Over the battery bay of our drone lies a thin plastic hatch, 1 mm thick and 270 mm wide. Its front edge needs something that keeps its arch in shape and holds it down.

Datum: the centreline at the wing's chord plane. The hatch's inside is 147 mm up in the middle, 124 at 70 mm aside and 70 at 130 mm aside. Foam tapes on the ribs at both sides begin 131 mm out and must not be touched. A fixed frame stands 0.5 mm ahead. Through it come two 4 mm steel pins of the nose hatch, 70 mm to each side and 113 up, which end 6 mm behind the frame. They withdraw forward, and then the hatch lifts straight off.

Suction in flight lifts this end with about 40 N. 100 a year.

The pins already lie just under the hatch's skin, so one arched strip can both shape the hatch and be held by them. It is 4 mm plywood, laser-cut and glued under the skin, whose inside its upper edge follows.

The strip is 22 mm deep, measured vertically. The pins pass about 11 mm below the skin, so their holes sit near the middle of the strip with about 7 mm of wood above and below. At 20 N per pin that is ample. The holes are 4.5 mm for 4 mm pins, so the pins enter even if the hatch sits slightly off.

It ends 130 mm from the centreline, 1 mm short of the foam tapes. So the strip does not drag on them as it goes in. The pins centre the hatch, with 0.25 mm of play to each side in their holes.

The part in CadQuery (millimetres):

```python
"""Front top former. The pins of the nose hatch hold it down.

Drawn lying flat: x runs across from the centreline, y up from the chord plane, and z forward from the strip's rear face.
"""

import math
from functools import cache
import cadquery as cq

SEAM_X = 450
BOND = 0.18  # glue line between two half shells
GLUE = 0.15  # glue line between a skin and what lies in it
PLY = 4
CLEAR = {3: 3.4, 4: 4.5, 5: 5.5}  # clearance holes
PANEL, ROOT_CHORD, TIP_CHORD = 1290, 330, 180
HINGE_Y = 148
HINGE_SHARE = 0.75
UPPER, UPPER_CREST, LOWER, LOWER_CREST = 0.084, 0.33, 0.04, 0.25  # aerofoil, in shares of the chord
POD = [
    (0, -895, 545, 148, -330, 169, -160),
    (28, -868, 535, 146, -330, 169, -160),
    (58, -815, 480, 133, -315, 156, -165),
    (91, -725, 380, 112, -285, 133, -170),
    (120, -610, 290, 88, -240, 104, -170),
    (139, -490, 252, 66, -185, 74, -170),
    (154, -385, 238, 54, -130, 46, -165),
    (191, -290, 233, 43, -85, 29, -140),
    (266, -210, 231, 35, -45, 20, -98),
    (358, -149, 231, 30, -16, 15.5, -55)]
HATCH_Y, HATCH_GAP = -350, 0.5
INNER_RIB_X = 135
SILL_GAP = 1
HATCH_PIN_X = 70
FORMER_DEPTHS = (22, 14)
SIDE_SEAL = (2, 12)
FORMER_Y = HATCH_Y - 2 * SILL_GAP


def wing_row(x):
    chord = ROOT_CHORD + (TIP_CHORD - ROOT_CHORD) * x / PANEL
    lead = HINGE_Y - HINGE_SHARE * chord
    return x, lead, lead + chord, UPPER * chord, lead + UPPER_CREST * chord, LOWER * chord, lead + LOWER_CREST * chord


def faired(rows, u, mirrored=False):
    """The row at u on the cubic B-spline that the rows control, as a batten would fair them."""
    k = max(min(int(u), len(rows) - 2), 0)
    t = u - k
    beyond = lambda a, b: [2 * q - p for p, q in zip(a, b)]
    before = rows[k - 1] if k else (-rows[1][0], *rows[1][1:]) if mirrored else beyond(rows[1], rows[0])
    after = rows[k + 2] if k + 2 < len(rows) else beyond(*rows[-2:])
    weights = ((1 - t) ** 3, 3 * t ** 3 - 6 * t * t + 4, -3 * t ** 3 + 3 * t * t + 3 * t + 1, t ** 3)
    return [sum(w * v for w, v in zip(weights, column)) / 6 for column in zip(before, rows[k], rows[k + 1], after)]


def pod_station(u):
    """The pod's section at u, which runs from -len(POD) at the left seam to len(POD) at the right one."""
    x, *rest = faired([*POD, (SEAM_X, *wing_row(0)[1:])], abs(u), mirrored=True)
    return math.copysign(x, u), *rest


def where(inside, low, high):
    """The last value from low toward high at which inside() holds."""
    for _ in range(36):
        middle = (low + high) / 2
        low, high = (middle, high) if inside(middle) else (low, middle)
    return low


@cache
def pod_row(x):
    return pod_station(math.copysign(where(lambda u: pod_station(u)[0] < abs(x), 0, len(POD) + 1), x))


def rise(row, y, side):
    """How far the skin's inside stands off the chord plane, above (side 1) or below (side -1)."""
    height, crest = row[3:5] if side > 0 else row[5:7]
    v, c = ((q - row[1]) / (row[2] - row[1]) for q in (y, crest))
    return BOND / 2 + (height * (v / c) ** 0.5 * ((1 - v) / (1 - c)) ** (0.5 * (1 - c) / c) if 0 < v < 1 else 0)


def normal(rows, x, y, side):
    slope = lambda dx, dy: (rise(rows(x + dx), y + dy, side) - rise(rows(x - dx), y - dy, side)) / 0.1
    return cq.Vector(-slope(0.05, 0), -slope(0, 0.05), side).normalized()


def level(rows, x, y, side, off=-GLUE):
    """z of the surface that lies off outside the skin's inside."""
    return side * (rise(rows(x), y, side) + off / abs(normal(rows, x, y, side).z))


HATCH_PIN_Z = round(level(pod_row, HATCH_PIN_X, FORMER_Y, 1)) - 11
RIB_INSIDE = INNER_RIB_X - PLY / 2
TOP_FORMER_Y = HATCH_Y + 2 * PLY + HATCH_GAP
y = TOP_FORMER_Y
depth = FORMER_DEPTHS[0]
pins = (-HATCH_PIN_X, HATCH_PIN_X)

line = [(x, min(level(pod_row, x, q, 1) for q in (y - PLY, y))) for x in ((RIB_INSIDE - SIDE_SEAL[0] - 1) * k / 12 for k in range(-12, 13))]
underside = [(x, z - depth) for x, z in line[::-1]]
parameters = list(range(len(line)))

result = (
    cq.Workplane("XY")
    .spline(line, parameters=parameters)
    .lineTo(*underside[0])
    .spline(underside, parameters=parameters)
    .close()
    .pushPoints([(x, HATCH_PIN_Z) for x in pins])
    .circle(CLEAR[4] / 2)
    .extrude(PLY)
)
```
